This wheel passes 0.65 N·m at stall to a pinion pressed into it, near the end of a servo's reduction. Heights are from the pinion's shoulder, on which the wheel rests.
- Pinion seat: 6.63 mm across and 2.0 mm long, made of the pinion's turned-down teeth.
- Driving pinion: module 0.3, 12 teeth, 20° pressure angle, profile shift +0.3, axis 9.0 mm away, teeth from −1.1 to +1.9 mm. Ratio 4:1.
- Another wheel turns 0.6 mm below the shoulder, and a ball bearing starts 2.2 mm above it.
- A shaft on the other side leaves a radius of 8.1 mm, and the cover's side walls leave 7.75 mm.
- It turns at up to 228 rpm, in grease. We need 20,000 a year.

Only 2.8 mm of height is free between the wheel below and the bearing above, so this is a plain disc without a hub. It is 1.9 mm thick, as far as the driving pinion's teeth reach.

4:1 needs 48 teeth, and a shift of −0.3 keeps the 9.0 mm centres. The tips are 14.82 mm across, a radius of 7.41 mm, which clears the cover's walls by 0.34 mm.

The tooth load is 0.65 N·m / 7.2 mm = 90 N. Over 1.9 mm of module 0.3, with a form factor of about 2.5, that bends the teeth at about 395 MPa. So it is 42CrMo4, turned, hobbed and hardened.

The torque leaves through the press fit alone, about 197 N at the seat's radius. The bore is therefore ground to 6.60 mm after hardening, for 0.03 mm of press. A 0.15 mm chamfer at each end starts it straight on the pinion.

CAD program (CadQuery, mm):

```python
"""Third wheel, at its height in the servo: the pinion's shoulder lies at z = 34."""

from math import acos, cos, pi, radians, sin, tan
import cadquery as cq

MODULE, TEETH, SHIFT = 0.3, 48, -0.3
BOTTOM, TOP = 34, 35.9
PRESSURE_ANGLE, BACKLASH = 20, 0.015  # backlash comes off each tooth
SPIGOT_3 = 6.6
LEAD_IN = 0.15

TIP_D = round(MODULE * (TEETH + 2 + 2 * SHIFT), 2)


def turned(profile):
    """A solid of revolution about z, from (radius, z) corners."""
    return cq.Workplane("XZ").polyline(profile).close().revolve(360, (0, 0, 0), (0, 1, 0))


def tooth_gaps():
    """What the hob takes away: the involute gaps between a gear's teeth."""
    pitch_r, angle = MODULE * TEETH / 2, radians(PRESSURE_ANGLE)
    base_r, root_r = pitch_r * cos(angle), pitch_r + MODULE * (SHIFT - 1.25)
    thickness = MODULE * (pi / 2 + 2 * SHIFT * tan(angle)) - BACKLASH

    def flank_point(r, side):
        pressure = acos(min(base_r / r, 1))
        half_gap = pi / TEETH - thickness / (2 * pitch_r) - tan(angle) + angle + tan(pressure) - pressure
        return r * cos(half_gap), side * r * sin(half_gap)

    start_r, end_r = base_r, TIP_D / 2 + 0.02
    radii = [start_r + (end_r - start_r) * (k / 4) ** 1.5 for k in range(5)]
    lower, upper = [[flank_point(r, side) for r in radii] for side in (-1, 1)]
    gap = (
        cq.Workplane("XY", origin=(0, 0, BOTTOM))
        .moveTo(*flank_point(root_r, -1))
        .lineTo(*lower[0])
        .spline(lower[1:], includeCurrent=True)
        .lineTo(end_r + 0.1, 0)
        .lineTo(*upper[-1])
        .spline(upper[-2::-1], includeCurrent=True)
        .lineTo(*flank_point(root_r, 1))
        .threePointArc((root_r, 0), flank_point(root_r, -1))
        .close()
        .extrude(TOP - BOTTOM)
        .val()
    )
    return (
        cq.Workplane("XY")
        .polarArray(0, 180 / TEETH, 360, TEETH)
        .eachpoint(lambda loc: gap.moved(loc))
    )


def disc_profile(bore):
    r, tip, c = bore / 2, TIP_D / 2, LEAD_IN
    return [(r + c, BOTTOM), (tip, BOTTOM), (tip, TOP), (r + c, TOP), (r, TOP - c), (r, BOTTOM + c)]


result = turned(disc_profile(SPIGOT_3)).cut(tooth_gaps())
```
